This is the sheet behind fifteen locker doors on one side of a delivery robot. Parcels pass through it, door seals press on it, and latches hang on its back.

- It covers 1,756 x 499 mm: five columns at 350 mm pitch, split by 6 mm upright bars.
- From its lower edge, door openings start at 6, 227 and 365 mm, and are 211, 128 and 128 mm high.
- From an opening's edges, the seals cover 22 to 32 mm at the hinge, 7 to 17 at the latch side, and up to 18 at head and foot.
- A door hook, 3 mm thick and 18 high, enters 23.5 mm from the latch-side bar, 12 mm below the opening's middle, on an arc.
- Each latch has two M4 screws in line with the hook, 18 mm below and 44 above it.
- Parcels are 250 mm wide, and 150 or 75 mm high.
- Rain reaches the door gaps. Door bars are welded on its front.
- 200 a year.

All the work is in one plane, so I cut the whole face from a single flat sheet: 1.5 mm galvanised DX51D, by laser. One program then places fifteen windows, fifteen hook slots and thirty screw holes relative to each other, and each latch lines up with its slot without adjustment. The doors hang on the bars, and nothing in the sheet places those. A welding jig must hold the bars in line with the latches' screw holes, because a hook has only 1.5 mm to spare on either side in its slot.

The seals set the windows. A margin of 32 mm beside the bars and 19 mm at head and foot gives each seal metal to press on over its full width. That leaves 280 mm of width, and 173 or 90 mm of height, with 6 mm corners. Both parcel sizes pass.

The hook slots are 8 x 22 mm and shifted 0.8 mm outward, because the hook's tip swings that way. Slots and screw holes lie inside the seal's line, so water in the door gap meets only blank sheet. The zinc protects the faces that the bars and latches hide from paint. Welding burns it off along the bars, where rain reaches, so the welds must get zinc-rich primer, and their seams must be sealed, before painting.

The part in CadQuery (millimetres):

```python
"""Right face frame."""

import cadquery as cq

DECK_Z, HEAD_Z = 630, 1130  # floor and head of the locker bank
BANK_X = 878  # half the length of the locker bank
COLUMNS, PITCH = 5, 350
MULLION_X = [PITCH * (k - COLUMNS / 2) for k in range(COLUMNS + 1)]
COLUMN_X = [x + PITCH / 2 for x in MULLION_X[:-1]]
WALL_T = 1
FACE_T = 1.5
BAR_T = 6
TRANSOM_T = 10
FLOOR_Z = DECK_Z + WALL_T
OPEN_Z, OPEN_H = FLOOR_Z + BAR_T, HEAD_Z - FLOOR_Z - 2 * BAR_T
SMALL_H = 128
MIDDLE_H = OPEN_H - 2 * (SMALL_H + TRANSOM_T)
ROWS = {-1: [("Tall", OPEN_Z, OPEN_H)],  # by side: door, foot and height of its opening
        1: [("Middle", OPEN_Z, MIDDLE_H), ("Small", OPEN_Z + MIDDLE_H + TRANSOM_T, SMALL_H), ("Small", OPEN_Z + OPEN_H - SMALL_H, SMALL_H)]}
HOOK_DROP = 12
HOOK_H = 18
LATCH = (23, 36, -26, 50)
LATCH_SCREWS = (-18, 44)
LATCH_ROOM = 7
LATCH_X, WEB_X, WEB_H = (PITCH - WALL_T - LATCH[0]) / 2 - LATCH_ROOM, 35, 19
HOOK_X = -7.5  # the middle of the hook and of the latch's screws, from the latch's middle


def hook_z(foot, high):
    return foot + high / 2 - HOOK_DROP


def rounded_plates(points, width, height, radius):
    return (
        cq.Workplane("XY")
        .pushPoints(points)
        .rect(width, height)
        .extrude(FACE_T)
        .edges("|Z")
        .fillet(radius)
    )


def face_frame(side):
    """The sheet behind the doors of one side, as seen from outside. The gaps round the doors end on it, and the seals press on it; the hooks' slots and the latches' screws lie inside the seals. Heights count from the ground: the sheet's lower edge is at y = 631."""
    frame = (
        cq.Workplane("XY")
        .center(0, (FLOOR_Z + HEAD_Z) / 2)
        .rect(2 * BANK_X, HEAD_Z - FLOOR_Z)
        .extrude(FACE_T)
    )
    for _, foot, high in ROWS[side]:
        openings = [(x, foot + high / 2) for x in COLUMN_X]
        hooks = [(x + LATCH_X + HOOK_X, hook_z(foot, high)) for x in COLUMN_X]
        slots = [(x + 0.8, y) for x, y in hooks]  # the hook's tip swings outward
        screws = [(x, y + z) for x, y in hooks for z in LATCH_SCREWS]
        frame = (
            frame
            .cut(rounded_plates(openings, PITCH - 2 * WEB_X, high - 2 * WEB_H, 6))
            .cut(rounded_plates(slots, 8, HOOK_H + 4, 1))
            .cut(cq.Workplane("XY").pushPoints(screws).circle(2.25).extrude(FACE_T))
        )
    return frame


result = face_frame(1)
```
